Four pressure switches must face out through a slanted corner of a robot's hood, so that an operator can read them. Origin: on top of the carriage's plate, which spans x -62 to 150 and y -166 to 174.

Each switch is 30 mm square. Their backs centre at x 265, y -125.7, at heights -14, 20, 54 and 88, and look 53.5 degrees from x toward -y. Each has an 11 mm air port in the middle of its back and two M3 threads at opposite corners, 10 mm off centre both ways. The support is a deck of 2 mm sheet steel, S235. Its rear wall has its inner face at x 305.5, from y -90 onward and from height -31 to 48, where the deck's floor begins. A pressed-in nut, 8 mm across, stands 2 mm proud of that face at y -80, height 20. The switches weigh 45 g each. 150 sets a year.

One bend joins the two directions: a slanted face for the switches and a flange that lies flat inside the deck's rear wall, where it is welded. I laser-cut the piece from 2 mm S235 and bend it by 53.5 degrees. It carries less than 200 g, so thin sheet is enough.

The face is 134 mm high. Each switch has a 12 mm hole for its air port and two clearance holes for M3 screws from behind. In front of the switches' centre line the sheet goes on for 18 mm, 3 mm past their bodies.

The flange is only 42 mm high. Above height 12 it is cut away together with the bend, because the nut on the wall and the deck's floor would be in its path. It overlaps the wall by 19 mm, enough for the weld.

CAD program (CadQuery, mm):

```python
"""Switch panel. Holds the pressure switches behind the hood's bevel."""

import math
import cadquery as cq

SHEET = 2
HOOD_SEAM = 150
HOOD_BACK = 310
HOOD_NEAR = -173
HOOD_BEVELS = (-10, 250)  # where the front and the rear bevel begin
HOOD_BACK_FACE = (-126, 172, 340, 85, 38)
COVER_WALL = 2.5
COVER_DRAFT = 1.5
SWITCH_Z = [-14 + 34 * k for k in range(4)]
CLEARANCE = {3: 3.4, 4: 4.5, 5: 5.5, 6: 6.6, 8: 9}
X, Z = cq.Vector(1, 0, 0), cq.Vector(0, 0, 1)

DRAFT = math.tan(math.radians(COVER_DRAFT))
DECK_BACK = HOOD_BACK - COVER_WALL
BEVEL_WAY = cq.Vector(
    HOOD_BACK - HOOD_BEVELS[1],
    HOOD_BACK_FACE[0] - HOOD_NEAR - DRAFT * (HOOD_BEVELS[1] - HOOD_SEAM),
    0,
).normalized()
BEVEL_OUT = BEVEL_WAY.cross(Z)
BEVEL_MIDDLE = cq.Vector(HOOD_BACK, HOOD_BACK_FACE[0], 0) - BEVEL_WAY * 36
SWITCH_DEPTH = 24
SWITCH_BASE = BEVEL_MIDDLE - BEVEL_OUT * (COVER_WALL + 0.5 + SWITCH_DEPTH)
SWITCHES = [(0, z) for z in SWITCH_Z]
SWITCH_SCREWS = [(d, z + d) for z in SWITCH_Z for d in (-10, 10)]

inner = DECK_BACK - SHEET
corner = SWITCH_BASE + BEVEL_WAY * ((inner - SWITCH_BASE.x) / BEVEL_WAY.x)
inside = corner - (BEVEL_OUT + X) * (SHEET / (1 + BEVEL_OUT.x))
end = SWITCH_BASE - BEVEL_WAY * 18
bottom, top = SWITCH_Z[0] - 16, SWITCH_Z[-1] + 16
middle = Z * ((bottom + top) / 2)

# the bent sheet
panel = (
    cq.Workplane("XY", origin=(0, 0, bottom))
    .polyline(
        [
            (end.x, end.y),
            (corner.x, corner.y),
            (inner, -71),
            (inner - SHEET, -71),
            (inside.x, inside.y),
            (end.x - SHEET * BEVEL_OUT.x, end.y - SHEET * BEVEL_OUT.y),
        ]
    )
    .close()
    .extrude(top - bottom)
    .edges(cq.selectors.NearestToPointSelector((corner + middle).toTuple()))
    .fillet(2 * SHEET)
    .edges(cq.selectors.NearestToPointSelector((inside + middle).toTuple()))
    .fillet(SHEET)
)

# the flange stays only at the bottom
start = corner - BEVEL_WAY * 14
panel = panel.cut(
    cq.Workplane(cq.Plane(start + Z * 12, BEVEL_WAY, Z))
    .center(0, -10)
    .box(60, 50, 120, centered=False)
)

# holes for the switches and their screws
face = cq.Plane(SWITCH_BASE, BEVEL_WAY, BEVEL_OUT)
panel = panel.cut(
    cq.Workplane(face).pushPoints(SWITCH_SCREWS).circle(CLEARANCE[3] / 2).extrude(-SHEET)
).cut(
    cq.Workplane(face).pushPoints(SWITCHES).circle(12 / 2).extrude(-SHEET)
)

result = panel
```
